Between a 34 mm actuator and a wider finger head, this piece houses a turning cam and carries 0.22 N m of reaction torque on a gripper where mass counts. From the actuator's face, the actuator has an 11.96 mm boss 4 mm high and takes three M3 x 8 screws at 14.5 mm radius, threaded 5.6 mm deep; the cam, 36.5 mm across, turns from 6.9 to 9.4, and pin heads reach down to 5.7 within 15.7 mm radius, between those screws; the finger holder, 48.96 mm across, seats at 10.0 with three M3 screws entering 4.6 mm at 21.8 mm radius, at the same angles as the actuator's; a cover, 53 mm outside and 51.4 inside, begins at 9.65. The holder must be centred to within 0.2 mm before its rollers, which hang 3.5 mm below it, reach the cam, and both neighbours have 2.04 mm dowel holes at those screw radii, 150 (actuator) and 88 degrees (holder) from one pin head, both counted anticlockwise seen from the holder; 1,500 a year.

The piece is a stepped ring, so it is turned from aluminium 6061 bar, drilled, tapped and hard anodised. Its 53 mm outside matches the cover.

A 12 mm bore fits the actuator's boss. The pocket is 37.5 mm across, which gives the cam 0.5 mm all round, and its floor at 5.5 mm clears the pin heads by 0.2 mm. Counterbores leave 3.2 mm under the actuator screws, so 4.8 mm of thread engages. Their heads rise 0.7 mm above the floor and stay 0.7 mm below the cam.

The rollers would reach the cam with the holder still 2.9 mm above its seat. A rim standing 3.4 mm above the seat, with a 0.3 mm lead-in, has centred the holder to about 0.1 mm by then. The rim is 0.9 mm thick and clears the cover by 0.3 mm.

One pressed dowel faces each neighbour and sets its angle.

CAD program (build123d, mm):

```python
"""Adaptor."""

import math
from build123d import *

FINGERS = 3
ANGLES = [k * 360 / FINGERS for k in range(FINGERS)]
BETWEEN = 180 / FINGERS  # from a finger to the screws beside it
ADAPTOR_Z = 20.5
COVER_Z = 30
HOLDER_Z = 30.5
PITCH = {1.6: 0.35, 2: 0.4, 2.5: 0.45, 3: 0.5}
TAP_DRILL = {1.6: 1.25, 2: 1.6, 2.5: 2.05, 3: 2.5}
CLEAR = {1.6: 1.8, 2: 2.4, 3: 3.4}
DRILL_POINT = 140
LEAD_IN = 0.3
EDGE = 0.2
BOSS_D = 12  # bore for the actuator's boss
BOLT_R = 14.5  # the screws into the actuator
BOLT_M = 3
STOPPER_ANGLE = ANGLES[1]  # the finger from which BODY_DOWEL_ANGLE is counted
DOWEL_D = 2
DOWEL_DEPTH = 3
DOWEL_ROOM = 0.6
DOWEL_DRILL = 1.8
DOWEL_MOUTH = 2.6
BODY_DOWEL_ANGLE = 30
HEAD_D = 53
RIM_D, RIM_H = 50.8, 3.9  # centres the holder before the pin rollers enter the cam, and clears the drawn cover
POCKET_D, POCKET_Z = 37.5, 26  # room for the cam and the follower pins' heads
BOLT_BORE = 6
BOLT_GRIP = 3.2
BOLT_DEPTH = 5.6
HOLDER_D = 49
HOLDER_BOLT_R, HOLDER_DOWEL_ANGLE = 21.8, 88
PRESS_HOLE = (DOWEL_D, DOWEL_DEPTH)
DOWN = (Align.CENTER, Align.CENTER, Align.MAX)


def polar(r, angle):
    return r * math.cos(math.radians(angle)), r * math.sin(math.radians(angle))


def point_h(d):
    """Height of a drill's point."""
    return d / 2 / math.tan(math.radians(DRILL_POINT / 2))


def drilled_depth(m, depth):
    """Depth of the tap drill's full diameter under a blind thread."""
    return depth + 1.8 * PITCH[m]


def mouth_d(m):
    """Diameter of the chamfer at the mouth of a thread."""
    return m + 0.6 * PITCH[m]


def half_section(corners):
    """Half the section of a round piece. A corner is (r, z), with a chamfer's size or a negative radius as a third number."""
    with BuildSketch(Plane.XZ) as sketch:
        with BuildLine():
            Polyline([c[:2] for c in corners], close=True)
        make_face()
        for r, z, size in (c for c in corners if len(c) == 3):
            corner = sketch.vertices().sort_by_distance((r, z, 0))[0]
            chamfer(corner, size) if size > 0 else fillet(corner, -size)
    return sketch.sketch


def drilled_hole(d, depth):
    """Cuts a blind hole with its point, down from each current location."""
    Cylinder(d / 2, depth, align=DOWN, mode=Mode.SUBTRACT)
    with Locations((0, 0, -depth)):
        Cone(0, d / 2, point_h(d), align=DOWN, mode=Mode.SUBTRACT)


def countersink(d, hole):
    """Cuts a 90 degree mouth at each current location."""
    Cone(hole / 2, d / 2, (d - hole) / 2, align=DOWN, mode=Mode.SUBTRACT)


def tapped_hole(m, depth, blind=True, mouth=None):
    """Cuts a thread at its major diameter, down from each current location."""
    if blind:
        drilled_hole(TAP_DRILL[m], drilled_depth(m, depth))
    Cylinder(m / 2, depth, align=DOWN, mode=Mode.SUBTRACT)
    countersink(mouth or mouth_d(m), m)


def dowel_hole(d, depth):
    """Cuts a blind reamed hole, down from each current location."""
    drilled_hole(DOWEL_DRILL, depth + DOWEL_ROOM)
    Cylinder(d / 2, depth, align=DOWN, mode=Mode.SUBTRACT)
    countersink(DOWEL_MOUTH, d)


shoulder, seat, pocket = COVER_Z - ADAPTOR_Z, HOLDER_Z - ADAPTOR_Z, POCKET_Z - ADAPTOR_Z
with BuildPart() as adaptor:
    revolve(half_section([
        (BOSS_D / 2, 0, LEAD_IN), (HEAD_D / 2, 0, LEAD_IN), (HEAD_D / 2, shoulder, EDGE), (RIM_D / 2, shoulder),
        (RIM_D / 2, shoulder + RIM_H, LEAD_IN), (HOLDER_D / 2, shoulder + RIM_H, LEAD_IN), (HOLDER_D / 2, seat),
        (POCKET_D / 2, seat, EDGE), (POCKET_D / 2, pocket), (BOSS_D / 2, pocket, EDGE)]), Axis.Z)
    # Counterbores for the bolts into the actuator
    with Locations((0, 0, pocket)), PolarLocations(BOLT_R, FINGERS, BETWEEN):
        CounterBoreHole(CLEAR[BOLT_M] / 2, BOLT_BORE / 2, pocket - BOLT_GRIP)
    # Threads for the guide holder
    with Locations((0, 0, seat)), PolarLocations(HOLDER_BOLT_R, FINGERS, BETWEEN):
        tapped_hole(BOLT_M, BOLT_DEPTH)
    # Dowels toward the holder and toward the actuator
    with Locations(Pos(*polar(HOLDER_BOLT_R, HOLDER_DOWEL_ANGLE), seat), Pos(*polar(BOLT_R, STOPPER_ANGLE + BODY_DOWEL_ANGLE)) * Rot(180, 0, 0)):
        dowel_hole(*PRESS_HOLE)

result = adaptor.part
```
